Between a drone's folding hinge and its rotor pod runs a straight arm, 240 of them a year. From the arm's inner end, the hinge's octagonal plug, 21.8 mm across flats, reaches 28 mm inside and has a 3 mm cross pin at 14 mm. The pod's two halves clamp an octagon 25 mm across flats from 193.5 to 235 mm, where the pod's hollow begins. A 10 mm sleeved lead comes along one side from the hinge, has to go inside between 30 and 70 mm at a slant of 25°, and leaves at the far end. The worst load is 141 N of lift at 268.5 mm. The arm sees spray mist, and low cost matters more than the last bit of stiffness.

An octagonal tube cannot roll in its clamp, and it leaves a way for the lead. I cut it from phenolic laminate tube, which is cheaper than carbon fibre, at 235 mm long with a 1.5 mm wall.

The lead enters through a slot 36 mm long and 11 mm wide. At 25° a 10 mm lead needs 10 / sin 25° = 24 mm, plus 3 mm for the wall. The slot takes up the full width of a side face, near the neutral axis, so it costs little strength against lift.

At the plug's end the moment is 141 N × 240.5 mm = 34 N·m. On about 670 mm³ that gives 50 MPa, roughly half of what the laminate bears. It flexes more than carbon would, which the brief accepts. The 3.1 mm pin hole also runs from side to side.

The model, in build123d:

```python
"""Arm tube. Here x counts from the drone's centre, so the arm's inner end lies at x = 276."""

from build123d import *

TUBE_PIN_R, TUBE_PIN_D = 290, 3
TUBE_IN = 276
TUBE_OUT = 511
ARM_AF = 25
ARM_WALL = 1.5
ENTRY_R = 324
ENTRY_L = 36
ENTRY_W = 11
UP = (Align.CENTER, Align.CENTER, Align.MIN)
CUT = Mode.SUBTRACT
Y = Vector(0, 1, 0)


def rod(at, along, d, length, mode=Mode.ADD):
    with Locations(Plane(at, z_dir=along)):
        Cylinder(d / 2, length, align=UP, mode=mode)


def octagon(across_flats, x):
    with BuildSketch(Plane.YZ.offset(x)) as sketch:
        RegularPolygon(across_flats / 2, 8, major_radius=False, rotation=22.5)
    return sketch.sketch


with BuildPart() as tube:
    extrude(octagon(ARM_AF, TUBE_IN), TUBE_OUT - TUBE_IN)
    extrude(octagon(ARM_AF - 2 * ARM_WALL, TUBE_IN), TUBE_OUT - TUBE_IN, mode=CUT)
    with BuildSketch(Plane.XZ):
        with Locations((ENTRY_R, 0)):
            SlotOverall(ENTRY_L, ENTRY_W)
    extrude(amount=-ARM_AF, mode=CUT)
    rod((TUBE_PIN_R, -ARM_AF / 2, 0), Y, TUBE_PIN_D + 0.1, ARM_AF, CUT)

result = tube.part
```
